In a rack, cables from the box above hang down the rear of a control box. This part holds them off its rear face near the top edge.

Datum: midway between two M3 threads, one 12 mm above the other, on the face of a flat plate. x right, y up, z out from the plate, in mm.
- Hold cables at least 8 off the plate from x −12 to +48.
- Cables press towards the plate with up to 5 N, at worst at one end.
- A pan head screw at (−12.6, 11.2), with a 6.2 washer, stands 2.4 high and must stay clear.
- So must a breaker's round boss at (−12.6, −4.2), 14.5 across and 1 high, and the handle in it, which swings up to y 6.5.
- The box's top is at y 17.5; stay below it.
- Indoor air, 0 to 40 °C, no rust.
- Quantity: 1,000 a year.

Two threads close together must carry a long ledge, so the shape is a narrow foot with a wide wing. Both are one piece of 1.5 mm DC01 steel, laser cut, bent once and zinc plated.

The foot is 10.2 mm wide with two countersunk holes. It bends outwards at the top, and the wing's edge stands 9 mm off the plate. The wing runs from x −15.2 to +52.4, past both ends of the cable zone, and its top is at y 15.4. The foot's left edge, at x −5.1, clears the breaker's boss by 0.25 mm.

Beside the foot the wing starts 3.5 mm or more off the plate, so it passes over the 2.4 mm screw head. That leaves it 5.5 mm deep, with a section modulus of 1.5 × 5.5² / 6 = 7.6 mm³, or 7.2 mm³ with its outer edge rounded. With 5 N at the far tip, the stress at its root is 5 × 47.3 / 7.2 = 33 MPa. Between the bend and the upper screw the foot twists, with 3 × 5 × 52.4 / (10.2 × 1.5²) = 34 MPa in shear. The steel's yield is at least 140 MPa, so both are safe.

The cables lean on the wing's outer edge, and a square laser-cut edge can chafe through their jackets. Before plating, this edge is therefore rounded to a 0.5 mm radius on both sides along its whole length and on around the wing's ends, and its two end corners to 1 mm. It stays straight from x −14.2 to +51.4, still past both ends of the cable zone.

The model, in CadQuery:

```python
"""Top bracket."""

import cadquery as cq

M3_LOOSE = 4
SUNK_CONE = 6.3
BRACKET_T = 1.5
BRACKET_R = 0.8
BLANK_PITCH = (135, 12)
CORNER_R = 1
EDGE_R = 0.5

t, top, half = BRACKET_T, 15.4, 5.1

bracket = (
    cq.Workplane("YZ")
    .polyline([(-10, 0), (top, 0), (top, 9), (top - t, 9), (top - t, t), (-10, t)])
    .close()
    .extrude(half, both=True)
)
bracket = bracket.edges(cq.selectors.NearestToPointSelector((0, top - t, t))).fillet(BRACKET_R)
bracket = bracket.edges(cq.selectors.NearestToPointSelector((0, top, 0))).fillet(BRACKET_R + t)

plate = (
    cq.Workplane("XZ", origin=(0, top, 0))
    .polyline([(-half, 3.5), (50.5, 3.5), (52.4, 5.5), (52.4, 9), (-15.2, 9), (-15.2, 7)])
    .close()
    .extrude(t)
)

# The cables lean on the wing's outer edge
bracket = bracket.union(plate)
bracket = bracket.faces(">Z").edges("|Y").fillet(CORNER_R)
bracket = bracket.faces(">Z").edges("|X").fillet(EDGE_R)

result = (
    bracket
    .copyWorkplane(cq.Workplane("XY", origin=(0, 0, t)))
    .rarray(1, BLANK_PITCH[1], 1, 2)
    .cskHole(M3_LOOSE, SUNK_CONE, 90, depth=t)
)
```
